This pinion takes a servo motor's torque to the large gear that swivels a robot. The motor must lift off while the pinion stays in place and the gear room stays closed. Distances run along the shaft from the motor's flange face.
- Motor shaft: 35 mm diameter, ending at 60 mm, with a 10 mm wide key from 16 to 56 mm, which stands 4 mm above the shaft.
- Lip seal to DIN 3760: for a 60 mm shaft, from 14 to 22 mm. Grease lies beyond it.
- Ball bearing: 55 × 80 × 13 mm, from 99 to 112 mm, the pinion's only bearing.
- Mating gear: module 2.5, 116 teeth, 20° pressure angle, centre distance 170 mm, face from 131 to 156 mm.
- The pinion and its bearing enter from the motor's side; the hole beyond the bearing is 70 mm.
- Torque 28 N m rated and 84 N m peak, up to 3,750 rpm, both ways.
- 1,000 a year.

A centre distance of 170 mm with a 116-tooth gear leaves 20 teeth at module 2.5. At peak the tooth force is 84 / 0.025 = 3,360 N. The teeth run from 130 to 159 mm, so they cover the gear's whole face.

The bearing has to slide on from the toothed end, against the shoulder of the 60 mm shank. The teeth are therefore turned to 54.9 mm, just under its 55 mm bore. A 42 mm groove between bearing and teeth lets the hob run out. It bears only about 16 MPa in bending.

The motor's shaft slides into a ground bore with 0.03 mm of play. Bore and keyway are blind, so grease can't pass through to the motor when it is off. The bore ends at 63 mm, 3 mm past the shaft. If it ended at 60.2 mm, an ordinary ±0.3 mm on the shaft's length would use up the 0.2 mm left, and the shaft would then press on the pinion's bearing before the motor's flange seats. The 3 mm also give the grinding wheel room to run out. The keyway ends at 59 mm, 3 mm past the key. If it ended at 56.5 mm, the key could strike its end: ±0.3 mm on the shaft's length and as much on the key's place in it make 0.6 mm, and the key would have only 0.5 mm.

42CrMo4 is turned, milled and hobbed. It is then induction-hardened in one pass from the seal's track to the teeth, since the lip needs 55 HRC. The seats are ground last.

CAD program (build123d, mm):

```python
"""S pinion."""

import math
from collections import namedtuple
from build123d import *

AXES = {"X": ((0, 1, 0), (0, 0, 1), (1, 0, 0)), "Y": ((1, 0, 0), (0, 0, 1), (0, 1, 0)), "Z": ((1, 0, 0), (0, 1, 0), (0, 0, 1))}
Holes = namedtuple("Holes", "spots d depth pitch through reamed pointed", defaults=(0, False, False, False))
Flat = namedtuple("Flat", "spots length width depth")  # an oblong face
Lead = namedtuple("Lead", "spots d depth")  # the cone at the mouth of a bore, over which an O-ring slides in
Turned = namedtuple("Turned", "start outside inside", defaults=((),))  # steps (diameter, to z), or (diameter, diameter, to z) for a cone
Gear = namedtuple("Gear", "module teeth start end")
Key = namedtuple("Key", "shaft width length middle")  # square, with round ends, on the +x side
CHAMFER = 0.5
BACKLASH = 0.16
GROUND_SLIP = 0.03
DRILL_POINT = 118
LEAD_ANGLE = 30  # the slimmest that a chamfer mill cuts
KEY_SUNK = 0.6  # the share of a key that lies in its shaft


def polar(radius, angle, u=0, v=0):
    return u + radius * math.cos(math.radians(angle)), v + radius * math.sin(math.radians(angle))


def point(axis, level, u=0, v=0):
    a, b, c = map(Vector, AXES[axis])
    return a * u + b * v + c * level


def oblong(u0, u1, v0, v1, radius=0):
    return [(u0, v0, radius), (u1, v0, radius), (u1, v1, radius), (u0, v1, radius)]


Motor = namedtuple("Motor", "square flange pilot pcd screw shaft reach key stator brake encoder cap box")
MAIN_MOTOR = Motor(180, 18, 114.3, 200, 12, 35, 60, Key(35, 10, 40, 36), 112, 178, 205, 96, 145)
BEARINGS = {"6004": (20, 42, 12), "6908": (40, 62, 12), "6011": (55, 90, 18), "6208": (40, 80, 18), "6304": (20, 52, 15), "6820": (100, 125, 13), "6911": (55, 80, 13)}
S_PINION_TEETH = Gear(2.5, 20, 130, 159)
S_BEARING = 99
S_PINION_RUNOUT = (42, S_BEARING + BEARINGS["6911"][2], S_PINION_TEETH.start)
S_PINION = Turned(10, [(56, 60, 13), (60, S_BEARING), (55, S_PINION_RUNOUT[1]), (54.9, S_PINION_TEETH.end)], [(35 + GROUND_SLIP, MAIN_MOTOR.reach + 3), (0, S_PINION_TEETH.end)])  # the bore runs on past the shaft, for its length's scatter and the grinding wheel


def edges_of(corners):
    """The outline as (start, middle or None, end): arcs and lines."""
    points, arcs = [Vector(*c[:2]) for c in corners], []
    for k, here in enumerate(points):
        radius = corners[k][2] if len(corners[k]) > 2 else 0
        back, on = (points[k - 1] - here).normalized(), (points[(k + 1) % len(points)] - here).normalized()
        half = math.radians(back.get_angle(on)) / 2
        reach = radius / math.tan(half)
        arcs.append((here + back * reach, here + (back + on).normalized() * (radius / math.sin(half) - radius) if radius else None, here + on * reach))
    edges = []
    for arc, following in zip(arcs, arcs[1:] + arcs[:1]):
        edges += [arc] * (arc[1] is not None) + [(arc[2], None, following[0])] * ((arc[2] - following[0]).length > 1e-6)
    return edges


def sketch(corners, plane):
    with BuildSketch(plane) as drawn:
        with BuildLine():
            for start, middle, end in edges_of(corners):
                Line(start, end) if middle is None else ThreePointArc(start, middle, end)
        make_face()
    return drawn.sketch


def across(axis, level):
    u, v, _ = map(Vector, AXES[axis])
    return Plane(point(axis, level), u, u.cross(v))


def inset(corners, by, least=2):
    """The outline moved inward."""
    points = [Vector(*c[:2]) for c in corners]
    turn = math.copysign(1, sum(a.cross(b).Z for a, b in zip(points, points[1:] + points[:1])))
    normals = [Vector(0, 0, turn).cross(b - a).normalized() for a, b in zip(points, points[1:] + points[:1])]
    moved = [p + (normals[k - 1] + normals[k]) * (by / (1 + normals[k - 1].dot(normals[k]))) for k, p in enumerate(points)]
    radii = [c[2:] and c[2] and max(c[2] - by * math.copysign(1, turn * normals[k - 1].cross(normals[k]).Z), least) for k, c in enumerate(corners)]
    return [(p.X, p.Y, radius or 0) for p, radius in zip(moved, radii)]


def slab(axis, corners, start, end, draft=0, edge=0, mode=Mode.ADD):
    """The outline drawn out along the axis; it narrows by the draft, and its far edge is rounded."""
    with BuildPart() as solid:
        if draft:
            loft([sketch(corners, across(axis, start)), sketch(inset(corners, abs(end - start) * math.tan(math.radians(draft)), edge + 2), across(axis, end))], ruled=True)
        else:
            extrude(sketch(corners, across(axis, start)), abs(end - start), dir=point(axis, end - start).normalized())
        if edge:
            fillet(solid.faces().sort_by(Axis((0, 0, 0), AXES[axis][2]))[-1 if end > start else 0].edges(), edge)
    add(solid.part, mode=mode)


def spun(axis, profile, u=0, v=0, mode=Mode.ADD):
    """A profile of (diameter, level) or (diameter, level, radius), revolved about the axis."""
    side, _, along = map(Vector, AXES[axis])
    centre = point(axis, 0, u, v)
    revolve(sketch([(c[0] / 2, *c[1:]) for c in profile], Plane(centre, side, side.cross(along))), Axis(centre, along), mode=mode)


def rod(axis, d, start, end, u=0, v=0, mode=Mode.ADD):
    spun(axis, oblong(0, d, start, end), u, v, mode)


def contour(start, steps, side):
    """(diameter, z) along the steps of an outside (side 1) or a bore (side -1), with a lead-in chamfer on each edge."""
    points, levels = [], [start, *(step[-1] for step in steps)]
    for k, step in enumerate(steps):
        for d, z, way, other in ((step[0], levels[k], 1, steps[k - 1][-2] if k else None), (step[-2], levels[k + 1], -1, steps[k + 1][0] if k + 1 < len(steps) else None)):
            proud = (side > 0 or d >= 12) and len(step) == 2 and (other is None or side * (d - other) > 3 * CHAMFER)
            points += [(d - 2 * side * CHAMFER, z), (d, z + way * CHAMFER)][::way] if proud else [(d, z)]
    return [p for k, p in enumerate(points) if not k or p != points[k - 1]]


def turned(shape, grooves=(), recesses=()):
    bore = shape.inside or [(0, shape.outside[-1][-1])]
    inside = contour(shape.start, bore, -1)
    inside = inside[:-1] + [(0, inside[-1][1])] if not bore[-1][0] else inside
    spun("Z", contour(shape.start, shape.outside, 1) + inside[::-1])
    for d, start, end in grooves:
        spun("Z", oblong(d, 2 * d, start, end), mode=Mode.SUBTRACT)
    for recess in recesses:
        rod("Z", *recess, mode=Mode.SUBTRACT)


def cutter(cut):
    """What a flat, lead-in, seat or hole takes away. A blind thread has its tap drill's hole three pitches deeper."""
    if isinstance(cut, Flat):
        return Solid.make_box(cut.length, cut.width, cut.depth, Plane((-cut.length / 2, -cut.width / 2, -cut.depth)))
    flare = cut.depth * math.tan(math.radians(LEAD_ANGLE)) if isinstance(cut, Lead) else 0
    profile = [(0, 0), (cut.d / 2 + flare, 0), (cut.d / 2, -cut.depth)]
    if isinstance(cut, Holes) and cut.pitch and not cut.through:
        profile += [((cut.d - cut.pitch) / 2, -cut.depth - deeper) for deeper in (0, 3 * cut.pitch)]
    tip = cut.d / 2 / math.tan(math.radians(DRILL_POINT / 2)) if isinstance(cut, Holes) and cut.pointed else 0
    return Solid.revolve(sketch([*profile, (0, profile[-1][1] - tip)], Plane.XZ).face(), 360, Axis.Z)


def machine(cuts):
    add([place * shape for cut in cuts for shape in [cutter(cut)] for place in cut.spots], mode=Mode.SUBTRACT)


def flank(module, teeth, count=6):
    """(radius, half angle of the tooth) from root to tip of a 20 degree involute."""
    pitch, pressure = module * teeth / 2, math.radians(20)
    base, root, tip = pitch * math.cos(pressure), pitch - 1.25 * module, pitch + 1.05 * module
    half = (math.pi * module / 2 - BACKLASH) / (2 * pitch) + math.tan(pressure) - pressure
    radii = [root + (tip - root) * k / (count - 1) for k in range(count)]
    return [(r, math.degrees(half - math.tan(a) + a)) for r in radii for a in [math.acos(min(base / r, 1))]]


def cut_teeth(gear):
    """A tooth stands on +x."""
    sides = [[polar(r, side * (180 / gear.teeth - a)) for r, a in flank(gear.module, gear.teeth)] for side in (-1, 1)]
    with BuildSketch(Plane.XY.offset(gear.start)) as gap:
        with BuildLine():
            for side in sides:
                Spline(*side)
            Line(sides[0][0], sides[1][0])
            Polyline(sides[0][-1], (gear.module * (gear.teeth / 2 + 2), 0), sides[1][-1])
        make_face()
    extrude([gap.face().rotate(Axis.Z, (k + 0.5) * 360 / gear.teeth).moved(Pos(0, 0, gear.start)) for k in range(gear.teeth)], gear.end - gear.start, dir=(0, 0, 1), mode=Mode.SUBTRACT)


def key_floor(key):
    return key.shaft / 2 - KEY_SUNK * key.width


def keyway_top(key):
    return key_floor(key) + key.width + 0.2


def keyway_end(key):
    return key.middle + key.length / 2 + 3  # the key never strikes it


def keyway(key, start, end):
    slab("Z", oblong(0, keyway_top(key), -key.width / 2, key.width / 2), start, end, mode=Mode.SUBTRACT)


shape = S_PINION
teeth = S_PINION_TEETH
key = MAIN_MOTOR.key
cuts = ()
grooves = [S_PINION_RUNOUT]
recesses = ()
blind = True

with BuildPart() as part:
    turned(shape, grooves, recesses)
    if teeth:
        cut_teeth(teeth)
    if blind:  # a blind keyway is milled, and has a round back
        slab("Z", oblong(0, keyway_top(key) + key.width / 2, -key.width / 2, key.width / 2, key.width / 2), shape.start, keyway_end(key), mode=Mode.SUBTRACT)
    elif key:
        keyway(key, shape.start, shape.inside[-1][-1])
    if cuts:
        machine(cuts)

result = part.part
```
